- Locks a hollow shaft that is screwed into a robot joint's output plate, so that an encoder on the shaft keeps its zero.
- Datum: end face of the output plate, on the axis; distances outward.
- Shaft: 20 mm outside, 17 mm bore, thread M20 x 0.75. Its nose stands out to 2.2 mm and has four slots, 3 mm wide and 2 mm deep, with floors at 0.2 mm.
- Output plate: three M2 threads on a 27 mm circle, every 120°.
- A cable harness runs through the bore and twists as the joint turns. Nothing may stand into it.
- Room outward: 4 mm, 68 mm across.
- The shaft may come tight at any angle.
- Two per robot, 120 a year.

The shaft has to be held against turning, and its thread needs a steady load to take out the play. One flat ring does both. I laser-cut it from 2 mm stainless, countersink it in a jig and passivate it.

Four tabs 2.8 mm wide reach into the slots. The slots' floors stand 0.2 mm proud of the output plate, so the three M2 screws press the tabs on them and pull on the thread. The tabs end on a 17.2 mm circle, just outside the harness's bore.

Four slots against three screws is deliberate: the ring can go on in three positions, so the shaft can be locked every 30°. On a 0.75 mm pitch that is a step of 0.06 mm. The ring is 33 mm across and ends flush with the shaft's nose.

CAD program (CadQuery, mm):

```python
"""Large key plate. Its tabs lie in the hollow shaft's slots. Its screws press them on the slots' floors, which loads the thread, so the encoder keeps its zero.
The output plate's end face lies at z = -2, and outward is -z."""

import cadquery as cq

CLEARANCE = {2: 2.4}
COUNTERSINK = 2.3  # times the thread, for ISO 10642
DRAW = 0.2  # between two pieces whose screws clamp a third: here key plate and output plate, on the hollow shaft
SPIGOT = 2
KEY_PLATE, KEY_CIRCLE, KEY_RIM, KEY_SLOTS, KEY_SLOT, KEY_PLAY = 2, 7, 13, 4, 3, 0.2  # round the hollow shaft's nose; the diameters count from its outside
Z_KEY = -SPIGOT - DRAW - KEY_PLATE  # the hollow shaft's nose

tube = (20, 17)

result = (
    cq.Workplane("XY", origin=(0, 0, Z_KEY))
    .circle((tube[0] + KEY_RIM) / 2)
    .circle(tube[0] / 2 + 0.5)
    .extrude(KEY_PLATE)
    .polarArray(tube[1] / 2 + 0.1 + KEY_SLOT / 2, 0, 360, KEY_SLOTS)
    .rect(KEY_SLOT, KEY_SLOT - KEY_PLAY)
    .extrude(KEY_PLATE)
    .faces("<Z")
    .workplane(origin=(0, 0, Z_KEY))
    .polarArray((tube[0] + KEY_CIRCLE) / 2, 60, 360, 3)
    .cskHole(CLEARANCE[2], COUNTERSINK * 2, 90)
)
```
